We need the lower half of the end stop for a robot's base axis, 200 a year. A pin on the turning frame must be able to travel 180° either way from zero and be stopped within 2° after that.

Take the floor of the groove in the cast iron base as datum. The groove is 30 mm wide and 16 deep, on a centre radius of 147 mm. Its centreline spans 48°, with round ends. The frame's skirt turns above it: underside 20 mm up, outer radius 141 mm. The pin is 25 mm thick, on a radius of 157 mm; its lower end is 34 mm up and it is rooted 110 mm up.

The drive's peak of 2,300 N m can push the pin against your part. In a run-on the pin bends at 40 kN, which spares base and reducer, and is then replaced. Expect metal powder and no regular greasing. The part must stay captive once the frame is on.

A fixed stop would cost about 9° at each end, so this one slides. Its curved foot spans 28° of centreline in the 48° groove, which leaves 10° each way and puts contact at 181°.

The foot is 29.7 mm wide and 19 high. It stands proud of the groove but stays 1 mm under the skirt, which overlaps it and keeps it in. When the pin pushes high up, the foot tips until its rear end meets the skirt, which holds it down. Its length of about 100 mm keeps that force to about 4 kN at the drive's peak.

The tooth is 24 mm wide and rises to 50 mm, so it overlaps the pin by 16. It starts at radius 146, 5 mm clear of the skirt. The pin pushes with 2,300 / 0.157 = 14.6 kN, 23 mm above the foot. On a 15 × 24 section with rounded corners that is about 250 MPa.

Heat-treated 42CrMo4 flat bar yields at about 650 MPa in this thickness and takes that with reserve. A run-on's 40 kN make it 680 MPa or more, so the tooth may take a set. It does not bend over: even at its top edge, 31 mm above the foot, that needs 650 MPa × 2,070 mm³ (the plastic section modulus) / 31 mm = 43 kN. After a run-on, replace this part along with the pin. Tooth and outline are milled from above in one clamping, then the underside is faced. Zinc plating guards against rust.

The model, in FreeCAD:

```python
"""Stop dog."""

import math
import FreeCAD as App
import Part
from FreeCAD import Vector


def polar(r, angle, centre=(0, 0)):
    return centre[0] + r * math.cos(math.radians(angle)), centre[1] + r * math.sin(math.radians(angle))


DOG_R = 147
DOG_W = 30
DOG_HALF = 14


def prism(x0, x1, y0, y1, r, start, end):
    """An upright block with its vertical edges rounded."""
    block = Part.makeBox(x1 - x0, y1 - y0, end - start, Vector(x0, y0, start))
    upright = [e for e in block.Edges if e.BoundBox.ZLength > (end - start) / 2]
    return block.makeFillet(r, upright)


def dog_track(half, width, z):
    """The face of an arc slot with round ends."""
    first, last = 180 - half, 180 + half
    outer, inner = DOG_R + width / 2, DOG_R - width / 2

    a = Vector(*polar(outer, first), z)
    b = Vector(*polar(outer, last), z)
    c = Vector(*polar(inner, last), z)
    d = Vector(*polar(inner, first), z)
    last_tip = Vector(*polar(width / 2, last + 90, polar(DOG_R, last)), z)
    first_tip = Vector(*polar(width / 2, first - 90, polar(DOG_R, first)), z)

    edges = [
        Part.Arc(a, Vector(*polar(outer, 180), z), b).toShape(),
        Part.Arc(b, last_tip, c).toShape(),
        Part.Arc(c, Vector(*polar(inner, 180), z), d).toShape(),
        Part.Arc(d, first_tip, a).toShape(),
    ]
    return Part.Face(Part.Wire(edges))


DOG_TOOTH, DOG_H, TOOTH_H = (-161, -146, -12, 12, 3), 19, 50

dog = dog_track(DOG_HALF, DOG_W - 0.3, 0).extrude(Vector(0, 0, DOG_H))
dog = dog.fuse(prism(*DOG_TOOTH, DOG_H, TOOTH_H)).removeSplitter()

result = dog
Part.show(result)
```
